We need 240 lids a year for the two wall boxes of an air shower, each 250 x 2000. x runs from the outer skin, y from the switch end, depths down from the top.

- Roof trays, 70 deep, lie against the chamber face at x 250. Their M6 threads are 38 down, at y 175, 535, 895, 1105, 1465 and 1825; cables pass 32 bushes at y 665 and 1335, also 38 down. A kneeling fitter can put 900 N on three of these bolts.
- Below the roof are two openings, 840 wide, centred at y 535 and 1465. Each panel there needs an M4 thread 89 down at mid-opening, and its seal presses 98 to 110 down.
- The middle post's lips, 20 deep, run to the top at y 955 and 1045.
- The end walls, of 1.2 sheet, have lips behind the skin that end at y 40 and 1960, and lips beside the openings at y 115 and 1885. Notches in the tops of these lips carry the lid.
- Supply cable: M20 gland at x 110, y 400, on one box only.
- M10 eye bolts at x 125, y 80 and 1920 lift a box of about 100 kg; channels underneath spread their pull.

The lid closes the box, but its front also has to hold the roof and seal the upper panels. Two landings therefore fold down in the openings. They are 112 deep, because the panel seals press as far down as 110.

Sheet of 304, 1.0 thick, is enough. A fitter's 900 N over three bolts is 300 N each, and 300 / (6 x 1.0) = 50 MPa of bearing. It is laser cut, folded, and passivated after welding. Lips of 20 along the back lie on the skin.

The roof holes are 7 for M6, which leaves play to line up folded pieces. The cable holes are 34, so their edges stay clear of the 32 bushes' way. Slots 19.3 deep let the post's lips run through to the top.

Every lid has the 20.5 gland hole, so that one pattern serves both boxes; a plug shuts the unused one. Two 11 mm holes pass the eye bolts, whose pull of about 490 N each goes into the channels.

CAD program (CadQuery, mm):

```python
"""Box lid. Lies upside down on the box; its landings carry the roof.

Here z runs down from the lid's top, and y from the middle of its length toward the switch end.
"""

import cadquery as cq

DEPTH = 2000
HEIGHT = 2050
BOX, ROOF = 250, 70  # thickness of a side box and of the roof
CEILING = HEIGHT - ROOF
THIN = 1.0
SKIN = 1.2
LIP = 20
FIT = 0.2
CLEAR = {3: 3.4, 4: 4.5, 5: 5.5, 6: 6.6, 10: 11}  # clearance holes by thread
LOOSE = {4: 5, 5: 6, 6: 7}  # the same, where folded or welded pieces have to be lined up
RIVET_NUT_HOLE = {4: 6, 5: 7, 6: 9}
FRAME_D = 70
PLAY, HALF_LAP = 0.5, LIP / 2  # of a shelf in its box, on each side; depth of the notches that set its height
BAY_Y = (DEPTH / 2 - FRAME_D) / 2
OPENING = 840
LID_DROP = 112
UPRIGHT_R = 3  # inside radius of the long bends of end walls and middle post
SKIN_LAP = 40  # the end walls reach so far behind the skin
LIFT_GAP = 6
ROOF_BOLT_Y, ROOF_BOLT_Z, CABLE_WAY_Y, CABLE_WAY_D = (-360, 0, 360), CEILING + 32, 130, 32  # from a bay's middle
GLAND_X, GLAND_Y, GLAND_HOLE = 110, -600, 20.5  # for M20 x 1.5
LIFT_Y = (-920, 920)
SCREW_IN = 13
HANDS = (-1, 1)  # the two halves of the lid's length


def folded(foot, edge, height, y, half_width):
    """A bent sheet that runs from x = foot to x = edge and turns up there. Its inside radius is one thickness."""
    t = THIN if edge > foot else -THIN
    return (
        cq.Workplane("XZ", origin=(0, y, 0))
        .moveTo(foot, 0)
        .lineTo(edge - 2 * t, 0)
        .tangentArcPoint((edge, 2 * THIN), relative=False)
        .lineTo(edge, height)
        .lineTo(edge - t, height)
        .lineTo(edge - t, 2 * THIN)
        .tangentArcPoint((edge - 2 * t, THIN), relative=False)
        .lineTo(foot, THIN)
        .close()
        .extrude(half_width, both=True)
    )


def holes(plane, points, d, depth):
    return plane.pushPoints(points).circle(d / 2).extrude(depth)


# Two lips lie on the skin, with a gap of 5.4 between them, and two landings stand flush between the posts.
# A tab and an edge in each end wall's notches set its height.
relief, lap = 4 * SKIN, DEPTH / 2 - SKIN_LAP
lip_y = (lap + SKIN + PLAY) / 2
width = BOX - 3 * SKIN - 2 * PLAY

lid = (
    cq.Workplane("XY")
    .center(BOX - SKIN - width / 2, 0)
    .rect(width, DEPTH - 2 * (SKIN + PLAY))
    .extrude(THIN)
    .edges("|Z")
    .fillet(UPRIGHT_R)
)
tabs = (
    cq.Workplane("XY", origin=(SKIN + FIT, 0, 0))
    .box(LIP, 2 * (lap + HALF_LAP - PLAY), THIN, centered=(False, True, False))
)
lip_room = cq.Workplane("XY").rect(2 * (SKIN + 2 * THIN + PLAY), 2 * lap).extrude(THIN)
landing_room = (
    cq.Workplane("XY")
    .pushPoints([(BOX, s * BAY_Y) for s in HANDS])
    .rect(2 * relief, OPENING + 2 * (SKIN + UPRIGHT_R))
    .extrude(THIN)
)
post_slots = (
    cq.Workplane("XY")
    .pushPoints([(BOX, s * (BAY_Y - (OPENING + SKIN) / 2)) for s in HANDS])
    .rect(2 * (LIP + PLAY), SKIN + 2 * PLAY)
    .extrude(THIN)
)
lid = lid.union(tabs).cut(lip_room).cut(landing_room).cut(post_slots)

for s in HANDS:
    lid = lid.union(folded(BOX - HALF_LAP, BOX, LID_DROP, s * BAY_Y, OPENING / 2 - PLAY))
    lid = lid.union(folded(HALF_LAP, SKIN, LIP, s * lip_y, lap - THIN - lip_y))

landing = cq.Workplane("YZ", origin=(BOX, 0, 0))
nuts = [(s * BAY_Y, ROOF + LIFT_GAP + SCREW_IN) for s in HANDS]
roof_bolts = [(s * BAY_Y + y, HEIGHT - ROOF_BOLT_Z) for s in HANDS for y in ROOF_BOLT_Y]
cable_ways = [(s * (BAY_Y - CABLE_WAY_Y), HEIGHT - ROOF_BOLT_Z) for s in HANDS]
lid = (
    lid.cut(holes(landing, nuts, RIVET_NUT_HOLE[4], -THIN))
    .cut(holes(landing, roof_bolts, LOOSE[6], -THIN))
    .cut(holes(landing, cable_ways, CABLE_WAY_D + 2, -THIN))
)

floor = cq.Workplane("XY")
lid = (
    lid.cut(holes(floor, [(GLAND_X, -GLAND_Y)], GLAND_HOLE, THIN))
    .cut(holes(floor, [(BOX / 2, y) for y in LIFT_Y], CLEAR[10], THIN))
)

result = lid
```
